- A servo in a small robot's turning head drives against its own horn. This part ties that horn to the base.
- Datum: pan axis, level with the tips of two bosses under the base's deck; x right, y rear, z up, mm.
- Bosses: 4.4 across, 1.6 pilots, at (±23, 0).
- Horn: two arms, 32 overall, 1.5 thick, lower face at z 0.5, about 4.6 wide 13 from the axis. Its screw head, 4 across, reaches z −1.1.
- The shaft may run 0.5 off the axis and must not be forced.
- Torque: 0.12 N·m at stall.
- Above: screw heads pass at radius 11.3, down to z 2.8. Below: battery at z −5.6.
- A harness of four 0.9 wires must be anchored at (21, −11) with a 2.5 wide tie, whose head is 3.2 high.
- Indoors, 5,000 a year.

Gripping the hub would turn the shaft into a second neck bearing. I hold one arm instead, between two jaws 13 mm out, and leave a 6 mm hole round the 4 mm screw head, 1 mm free all round.

Stall gives 0.12/0.013 = 9.2 N on a jaw. It acts about 1.25 mm above the plate on a root of 3 × 2.1 mm, so 11.5/2.2 makes about 5 MPa. Moulded ABS carries that easily, and one mould also gives the jaws, cups and tie slots. The jaws have 0.15 mm of play a side and end at z 2.3, which is 0.5 mm under the passing screw heads.

The plate is 54 × 11 × 2 mm. Cups 1 mm deep fit over the bosses, so they locate the bridge and the screws only clamp it. The tie's tab is stepped up by 2 mm. Without the step, the tie's head would hang only 0.4 mm above the battery.

CAD program (CadQuery, mm):

```python
"""Hub bridge. Keeps the servo's horn from turning, between two jaws under the deck, and holds the lower end of the neck harness.
The origin is on the pan axis at the plate's underside, 2 mm below the tips of the deck's bosses, so z here is 2 more than in the brief."""

import cadquery as cq

WALL = 2
PLAY = 0.1  # a side, between pieces that locate each other
LEAD_IN = 0.3
BOSS_D = 4.4
CLEAR_D = 2.3
CUP_D = 7
CUP_DEEP = 1
JAW_X, JAW_L = -13, 3  # two jaws hold one arm of the horn, as a push rod would, and leave its hub free to follow the neck bearing
HORN_PLAY, HORN_FLOAT, HUB_FLOAT = 0.15, 0.5, 1  # at each jaw; under the horn; round the centre screw's head
BRIDGE_X, BRIDGE_W = 23, 11
BRIDGE_TIE_X, BRIDGE_TIE_Y = 21, -11
TIE_TAB_W, TIE_TAB_STEP = 7, 2  # the tab is stepped up, so that the tie's head under it stays clear of the cell
HORN_L = 32
HORN_T = 1.5
HORN_HUB_D = 7
TIE_W = 2.5
TIE_T = 0.9
TIE_SPAN = 4.6
BRIDGE_SCREWS = [(side * BRIDGE_X, 0) for side in (-1, 1)]


def level(z):
    return cq.Workplane("XY", origin=(0, 0, z))


def horn_outline(grow):
    half, hub, tip = HORN_L / 2 + grow, HORN_HUB_D / 2 + 0.1 + grow, 2 + grow
    return [(-half, -tip), (0, -hub), (half, -tip), (half, tip), (0, hub), (-half, tip)]


side, end = -BRIDGE_W / 2, BRIDGE_TIE_Y - TIE_SPAN - TIE_T

plate = (
    cq.Workplane("XY")
    .slot2D(2 * BRIDGE_X + CUP_D + 1, BRIDGE_W)
    .circle(2 + HUB_FLOAT)  # round the centre screw's head
    .pushPoints(BRIDGE_SCREWS)
    .circle(CLEAR_D / 2)
    .extrude(WALL)
)

jaw_h = HORN_FLOAT + HORN_T + LEAD_IN
jaws = (
    level(WALL)
    .polyline(horn_outline(HORN_PLAY + WALL)).close()
    .polyline(horn_outline(HORN_PLAY)).close()
    .extrude(jaw_h)
    .intersect(level(WALL).center(JAW_X, 0).rect(JAW_L, BRIDGE_W).extrude(jaw_h))
    .edges(">Z")
    .chamfer(LEAD_IN)
)

# the tie's tab
tab = (
    cq.Workplane("YZ", origin=(BRIDGE_TIE_X, 0, 0))
    .polyline([
        (side + 2.5, 0), (side, 0), (side - 1.5, TIE_TAB_STEP), (end, TIE_TAB_STEP), (end, TIE_TAB_STEP + WALL),
        (side - 0.5, TIE_TAB_STEP + WALL), (side + 1, WALL), (side + 2.5, WALL),
    ])
    .close()
    .extrude(TIE_TAB_W / 2, both=True)
)
tie_slots = (
    level(TIE_TAB_STEP)
    .center(BRIDGE_TIE_X, BRIDGE_TIE_Y)
    .rarray(1, TIE_SPAN + TIE_T, 1, 2)
    .rect(TIE_W + 0.5, TIE_T + 0.4)
    .extrude(WALL)
)

# cups for the deck's bosses
cups = level(WALL).pushPoints(BRIDGE_SCREWS).circle(CUP_D / 2).extrude(CUP_DEEP)
recess = cq.Solid.makeCone(BOSS_D / 2 + 1.5 * PLAY, BOSS_D / 2 + 2.5 * PLAY, CUP_DEEP)
recesses = level(WALL).pushPoints(BRIDGE_SCREWS).eachpoint(lambda loc: recess.moved(loc), True)

result = plate.union(jaws).union(tab).cut(tie_slots).union(cups).cut(recesses)
```
